A small permanent-magnet generator at the tail of an alternator's shaft feeds the voltage regulator. This part carries its magnet on the shaft.

- Sit on a ground shaft seat 60.09 mm across and 45 mm long, which ends at an 80 mm shoulder.
- Carry a ring magnet of bonded neodymium, 138 mm outside, 110 mm inside and 40 mm long, with eight poles round its outside.
- Keep the magnet in line with a stator 40 mm long, whose inner end is level with the shoulder. The air gap is only 1.5 mm.
- Complete the magnetic path behind the poles.
- Turn at 1,800 rpm and pass the generator's torque: 1.732 x 200 V x 3 A = 1.04 kW, or 5.5 N m.
- Work under a closed cover, in surroundings of up to 40 °C.
- Yearly need: 300.

The magnet's flux must pass from pole to pole behind the ring, so the hub is steel. Its 25 mm of solid C45 between bore and magnet gives the flux that path, which aluminium would not.

The bore is 60.00 mm on a 60.09 mm seat. This shrink fit presses with 206,000 x 0.09 / (2 x 60) x (1 - 60² / 109.8²) = 108 MPa. At a friction of 0.12 it holds about 2,800 N m against the 5.5 N m needed, so I leave out a key and its slot. The hoop stress at the bore is about 200 MPa, which C45 bears.

The outside is 109.8 mm, leaving 0.1 mm all round for glue. Shrinking swells it by only 0.05 mm in diameter, so the glue keeps its room. The hub is 40 mm long like the magnet, and pushed against the shoulder it brings the magnet level with the stator. Edges have 1 mm chamfers, which lead it on to the shaft. It is turned all over.

The part in FreeCAD (millimetres):

```python
"""Magnet hub."""

import FreeCAD as App
import Part
from FreeCAD import Vector

MAGNET_BORE = 60
MAGNET_HUB_D = 110
PILOT_STATOR_LENGTH = 40
FRONT = Vector(1, 0, 0)

hub = Part.makeCylinder((MAGNET_HUB_D - 0.2) / 2, PILOT_STATOR_LENGTH, Vector(0, 0, 0), FRONT)
hub = hub.cut(Part.makeCylinder(MAGNET_BORE / 2, PILOT_STATOR_LENGTH, Vector(0, 0, 0), FRONT))

# Chamfers the rims of the outside and the bore at both ends
rims = [e for e in hub.Edges if isinstance(e.Curve, Part.Circle)]
hub = hub.makeChamfer(1, rims)

result = hub
Part.show(result)
```
